- One of the level boards that fill a hutch's small framed door. It must shed rain and be free to swell.
- Datum: the board's lower edge.
- The door's stiles are 155 mm apart, with grooves 8 mm wide and 8 mm deep.
- The board below sends up a tongue 3.75 mm thick, in the rear half of the thickness, to 7.2 mm above the datum.
- The next board's lower edge is at 72 mm. Its rear half is cut away up to 80 mm.
- The stack above can rise as the boards grow, by about 2 % between dry and wet.
- An animal may push on it with 80 N.
- 12,000 a year, two to a door.

This is shiplap in cedar, 7.5 mm thick, cut from one moulding and dipped. It is 170 mm long, so each end enters its groove by 7.5 mm with 0.5 mm to spare, and it is not glued.

Behind the lower edge a rebate 8 mm high clears the tongue below. At the top a 10 mm radius cove runs out into a tongue 3.75 mm thick, which ends at 79.2 mm. The front lip therefore laps 7.2 mm over the tongue, and water would have to climb behind it to get in. The 0.8 mm drawn above the tongue closes as the loose, dry boards settle onto each other, so the stack rises from the first swelling.

If one board takes the whole 80 N, and only its 54 mm of full thickness counts, the stress is 80 x 155 / 4 / 508 mm³ = 6 MPa.

The part in FreeCAD (millimetres):

```python
"""Door board."""

import math

import FreeCAD as App
import Part
from FreeCAD import Vector

W = 35
SLOT = 8
GROOVE = 8
COVER, COVE_R, COVE_FLAT = 72, 10, 2
BOARD_T, BOARD_GRIP, LAP = SLOT - 0.5, GROOVE - 0.5, 8
SWELL = 0.8  # room to swell, drawn at every lap though dry boards settle onto each other
OPENING_W = 230
GAP = 2.5
DOOR_W = OPENING_W - 2 * GAP


def board(span, height=COVER, rebate=True, tongue=True):
    """Shiplap: rebated behind its lower edge, with a cove that runs out into a tongue at the top."""
    front, back = BOARD_T / 2, -BOARD_T / 2
    length = span + 2 * BOARD_GRIP
    x = -length / 2
    start = Vector(x, 0, front)
    if tongue:
        cove = height - COVE_FLAT
        angle = math.acos((COVE_R - front) / COVE_R)
        top = height + LAP - SWELL
        cove_start = Vector(x, cove - COVE_R * math.sin(angle), front)
        cove_mid = Vector(
            x, cove - COVE_R * math.sin(angle / 2), COVE_R * (1 - math.cos(angle / 2))
        )
        cove_end = Vector(x, cove, 0)
        edges = [
            Part.LineSegment(start, cove_start).toShape(),
            Part.Arc(cove_start, cove_mid, cove_end).toShape(),
        ]
        points = [cove_end, Vector(x, top, 0), Vector(x, top, back)]
    else:
        edges = []
        points = [start, Vector(x, height, front), Vector(x, height, back)]
    if rebate:
        points += [Vector(x, LAP, back), Vector(x, LAP, 0), Vector(x, 0, 0)]
    else:
        points.append(Vector(x, 0, back))
    points.append(start)
    section = Part.Wire(edges + Part.makePolygon(points).Edges)
    return Part.Face(section).extrude(Vector(length, 0, 0))


result = board(DOOR_W - 2 * W)
Part.show(result)
```
